At the wrist of a throw-away robot hand, this body guides fifteen line sliders and presents them to the drive unit in one push. Measure x from its middle, y up from the face on which the palm rests, and z inward from the face toward the drive unit. The slider blades are 1.4 mm thick, 8.5 long and 2.5 apart; five travel up to 24.2 mm, reaching y = 3.3, and ten travel 5.8. Their heads lie between z = 4.15 and 10.25, under a 1.5 mm cover. Drive teeth 0.8 mm thick enter 2.9 mm deep, and their sloping tops stand above the blades when parked. Four dowels, 3.6 mm thick and 6 long, the last 1.8 a tapered nose, stand on the drive unit's face, which lies at z = -0.3, at x = ±22.6, y = -18.5 and -7. Latch barbs at y = -19.5 and -9 reach in to x = ±28.5 and hook at z = 5. The palm's L-shaped slots begin at x = ±19.4 and end at y = 7.5. The lines pull down with up to 240 N together. 1,000 a year, used in damp rooms.

Fifteen narrow lanes side by side suit a moulding whose core pulls straight out toward the cover. I use PA6, which slides well with grease and is tough enough for the lugs. Lanes 1.7 mm wide leave walls of 0.8 at the given pitch. A floor 0.8 mm thick carries the blades, with a slit in it for each tooth and a sloping pocket above for the parked tooth's top.

The long-travel sliders rise past the palm's face, so a 4 mm thick bridge, which ends at y = 6.3, carries their lanes on. The dowel holes are 3.85 mm wide and funnelled at the mouth. Each dowel bears 240 / 4 = 60 N, about 6 MPa over the 3 mm between funnel and nose.

Four lugs reach out to x = ±29.6. Their catching faces are undercut by 10°, so a pull on the hand draws the latches shut. Two L-shaped ears hang the body in the palm. Pockets in the flanks keep thick nylon from sinking.

The model, in CadQuery:

```python
"""Cartridge, in the brief's axes. Rows, dowels and lugs are given by height; y is that height less WRIST_Z."""

import math
import cadquery as cq

DRAFT, SLIGHT = 1, 0.6  # degrees, on walls and on ribs, lanes and pins
LEFT, RIGHT = -1, 1
WRIST_X = 22.6
CATCH_HOOK = 10
LANES, LANE_PITCH, LANE_W, LIP = 15, 2.5, 1.7, 0.8
DOWELS = [(side * WRIST_X, z) for side in (LEFT, RIGHT) for z in (170.5, 182)]
DOWEL_D = 3.6
DOWEL_L = 6
DOWEL_FUNNEL = 0.7
CARTRIDGE_W, CARTRIDGE_D, CARTRIDGE_Z, WRIST_Z, COVER_T = 52, 12, 161.5, 189, 1.5
RIB_D, BAY_HALF = 4, 19.4
BRIDGE_HALF, BRIDGE_L = 17.5, 6.3  # the lanes run on into the palm
LUG_X, LUG_D, LUG_LEAD, LUGS = 29.6, 5, 1.2, [(169.5, 4), (180, 6)]  # height and length
EAR_X = BAY_HALF
EAR_NECK = 2.4
EAR_HEAD = 4
EAR_STEP = 2.6
EAR_H = 7.5
EAR_D = 8.4
POCKET_HALF, COVER_CATCH, COVER_HOOK_W, COVER_PEG_D = 2, 7, 4.6, 3
SLIDER_L = 8.5
SLIDER_T = 1.4
TOOTH_T, TOOTH_H, TOOTH_RAMP, TOOTH_OUT = 0.8, 6, 2.4, 2.9
LOW_ROW, HIGH_ROW = 170.5, 182.5
HIGH_LANES = (0, 2, 5, 7, 9, 11, 13)  # the first two of each row change lanes, so that the thumb's tendon stands over its spool
THUMB_ROW = 176  # above its row, so that the thumb keeps its stroke
TENDON_LOW, TENDON_SLACK = 163.8, 2.2  # past the straight digit each slider can rise by 1, and by the 1.2 that the nylon hand grows in damp air
BRAKE_STROKE = 5.8
TENDON_DEPTH = 3.55
PLAY = 0.2
TENDON_ARMS = (4.8, 3.1, 3.1)
PEG_L = 3
SNAP_RIB = 1.2
DIGITS = [  # name, pose and lanes
    ("thumb", (59, 0, 30), (1, 3, 0)),
    ("index", (4, 15, 15), (2, 5, 4)),
    ("middle", (7, 15, 15), (6, 7, 8)),
    ("ring", (6, 30, 15), (9, 11, 10)),
    ("little", (10, 30, 15), (12, 13, 14)),
]
TENDON_LANES = [lanes[1] for _, _, lanes in DIGITS]


def drafted(x0, x1, y0, y1, start, end, angle=DRAFT):
    """The rectangle at height start, narrowing by the draft toward height end."""
    return (
        cq.Workplane("XY", origin=((x0 + x1) / 2, (y0 + y1) / 2, start))
        .rect(abs(x1 - x0), abs(y1 - y0))
        .extrude(end - start, taper=angle)
    )


def lane_x(lane):
    return (lane - (LANES - 1) / 2) * LANE_PITCH


def slider_row(lane):
    """The height of a hand slider's middle."""
    if lane == TENDON_LANES[0]:
        return THUMB_ROW
    return HIGH_ROW if lane in HIGH_LANES else LOW_ROW


def slider_travel(lane):
    """How far a slider can go down and up from where it is drawn."""
    if lane not in TENDON_LANES:
        return BRAKE_STROKE, 0
    _, pose, _ = DIGITS[TENDON_LANES.index(lane)]
    opening = sum(math.radians(angle) * arm for angle, arm in zip(pose, TENDON_ARMS))
    return slider_row(lane) - TENDON_LOW, round(opening + TENDON_SLACK, 1)


def lane_strip(lane, right, below, above):
    """What a stretch of the slider, from below its middle to above it, passes over, from the lane's left wall to x = right."""
    down, up = slider_travel(lane)
    y = slider_row(lane) - WRIST_Z
    return lane_x(lane) - LANE_W / 2, lane_x(lane) + right, y - down - below, y + up + above


def lane_end(lane):
    return slider_row(lane) - WRIST_Z + slider_travel(lane)[1] + SLIDER_L / 2 + 0.05


def tooth_slit(lane, beside, below, above):
    """The tooth is flush with the slider's left face; the ledge that is left on the right carries the slider."""
    return lane_strip(lane, TOOTH_T - SLIDER_T / 2 + beside, below, above)


def ramp_room(lane):
    """A pocket in the cartridge's back, under the lane's end wall, for the sloping top of a parked tooth."""
    x, y, reach = lane_x(lane), lane_end(lane), TOOTH_H - SLIDER_L / 2 + 0.3
    top = reach * TOOTH_OUT / TOOTH_RAMP
    return (
        cq.Workplane("YZ", origin=(x - LANE_W / 2, 0, 0))
        .polyline([(y - 0.1, 0), (y + reach, 0), (y, top), (y - 0.1, top)])
        .close()
        .extrude(TOOTH_T + 0.52)
    )


def on_wrist(places):
    return [(x, z - WRIST_Z) for x, z in places]


def lugs():
    """The right-hand lugs, with the sloping face on which they meet the barbs."""
    part = cq.Workplane("XY")
    for z, length in LUGS:
        y = z - WRIST_Z - length / 2
        part = part.union(drafted(CARTRIDGE_W / 2 - 1, LUG_X, y, y + length, 0, LUG_D + 1, SLIGHT))
    face = [(x, LUG_D + (x - LUG_X) * math.tan(math.radians(CATCH_HOOK))) for x in (LUG_X - 5, LUG_X + 1)]
    over_catch = (
        cq.Workplane("XZ")
        .polyline([*face, (LUG_X + 1, 2 * LUG_D), (LUG_X - 5, 2 * LUG_D)])
        .close()
        .extrude(40, both=True)
    )
    part = part.cut(over_catch)
    # The bevel under each lug, which leads it between the latch arms
    for z, length in LUGS:
        lead = (
            cq.Workplane("XZ", origin=(0, z - WRIST_Z - length / 2, 0))
            .polyline([(LUG_X - LUG_LEAD, 0), (LUG_X + 0.1, 0), (LUG_X + 0.1, LUG_LEAD + 0.1)])
            .close()
            .extrude(-length)
        )
        part = part.cut(lead)
    return part


def ear():
    """The L-shaped head by which the cartridge hangs in the palm."""
    start, end = (CARTRIDGE_D - EAR_D) / 2, (CARTRIDGE_D + EAR_D) / 2
    neck = drafted(EAR_X, EAR_X + EAR_NECK, -1, EAR_H, start, end, SLIGHT)
    head = drafted(EAR_X, EAR_X + EAR_HEAD, EAR_STEP, EAR_H, start, end, SLIGHT)
    return neck.union(head)


def cartridge_skin():
    bottom, depth = CARTRIDGE_Z - WRIST_Z, CARTRIDGE_D - COVER_T
    skin = (
        cq.Workplane("XY", origin=(0, bottom / 2, 0))
        .sketch()
        .rect(CARTRIDGE_W, -bottom)
        .vertices()
        .fillet(0.8)
        .finalize()
        .extrude(depth, taper=SLIGHT)
    )
    skin = skin.union(drafted(-BRIDGE_HALF, BRIDGE_HALF, -1, BRIDGE_L, 0, RIB_D, SLIGHT))
    for feature in (lugs(), ear()):
        skin = skin.union(feature).union(feature.mirror("YZ"))
    return skin


depth = CARTRIDGE_D - COVER_T
cartridge = cartridge_skin()
cartridge = cartridge.cut(drafted(-BAY_HALF, BAY_HALF, -40, 1, depth, RIB_D, SLIGHT))

for lane in range(LANES):
    cartridge = (
        cartridge
        .cut(drafted(*lane_strip(lane, LANE_W / 2, SLIDER_L / 2 + 0.8, SLIDER_L / 2 + 0.05), RIB_D, LIP, SLIGHT))
        .cut(drafted(*tooth_slit(lane, 0.4, 0.3, SLIDER_L / 2 + 0.05), RIB_D, -0.1, SLIGHT))
        .cut(ramp_room(lane))
    )

# the tendon's way, flared toward the palm
way = (
    cq.Workplane("XY", origin=(0, 0, TENDON_DEPTH - 0.55))
    .polyline([(-0.3, -8), (0.85, -8), (0.85, BRIDGE_L - 1), (1.5, BRIDGE_L + 0.2), (-0.95, BRIDGE_L + 0.2), (-0.3, BRIDGE_L - 1)])
    .close()
    .extrude(RIB_D - TENDON_DEPTH + 0.55)
    .edges("|Z")
    .edges("<<Y[1]")
    .fillet(2)
)
for x in map(lane_x, TENDON_LANES):
    cartridge = cartridge.cut(way.translate((x, 0, 0)))

bore = (DOWEL_D + PLAY + 0.05) / 2
bore_l = DOWEL_L + 0.2
dowel_hole = cq.Workplane(obj=cq.Solid.makeCone(bore, bore - bore_l * math.tan(math.radians(SLIGHT)), bore_l))
funnel = cq.Workplane(obj=cq.Solid.makeCone(bore + DOWEL_FUNNEL, bore - 0.1, DOWEL_FUNNEL + 0.3))
# The hole for a peg, with its lead-in
peg_r, peg_end = COVER_PEG_D / 2, depth - PEG_L - 0.3
socket = (
    cq.Workplane("XZ")
    .polyline([(0, peg_end), (peg_r, peg_end), (peg_r, depth - 0.3), (peg_r + 0.15, depth), (0, depth)])
    .close()
    .revolve(360, (0, 0, 0), (0, 1, 0))
)
# each socket has the shape of a keyhole
keyhole = cq.Workplane("XY", origin=(0, 2.1, depth - 1)).rect(1.1, 2.2).extrude(1)
for x, y in on_wrist(DOWELS):
    for tool in (dowel_hole, funnel, socket, keyhole):
        cartridge = cartridge.cut(tool.translate((x, y, 0)))

low, high = (z - WRIST_Z for _, z in DOWELS[:2])
POCKET_Y = (low + high) / 2
for x, _ in DOWELS[::2]:
    for start, end in ((CARTRIDGE_Z - WRIST_Z + 1.4, low - 2.8), (POCKET_Y - 3, POCKET_Y + 3), (high + 2.8, -1.6)):
        cartridge = cartridge.cut(drafted(x - POCKET_HALF, x + POCKET_HALF, start, end, depth, 1.5))

# Where the mould reaches through the wall to a barb or to its rib; a pin in it frees the hook
hook_x, window_half = WRIST_X - POCKET_HALF + 0.12, COVER_HOOK_W / 2 + 0.3
for side in (LEFT, RIGHT):
    window = drafted(side * (hook_x - SNAP_RIB - 0.2), side * (hook_x + 0.2), POCKET_Y - window_half, POCKET_Y + window_half,
                     -0.1, depth - COVER_CATCH + 0.05, SLIGHT)
    cartridge = cartridge.cut(window)

result = cartridge
```
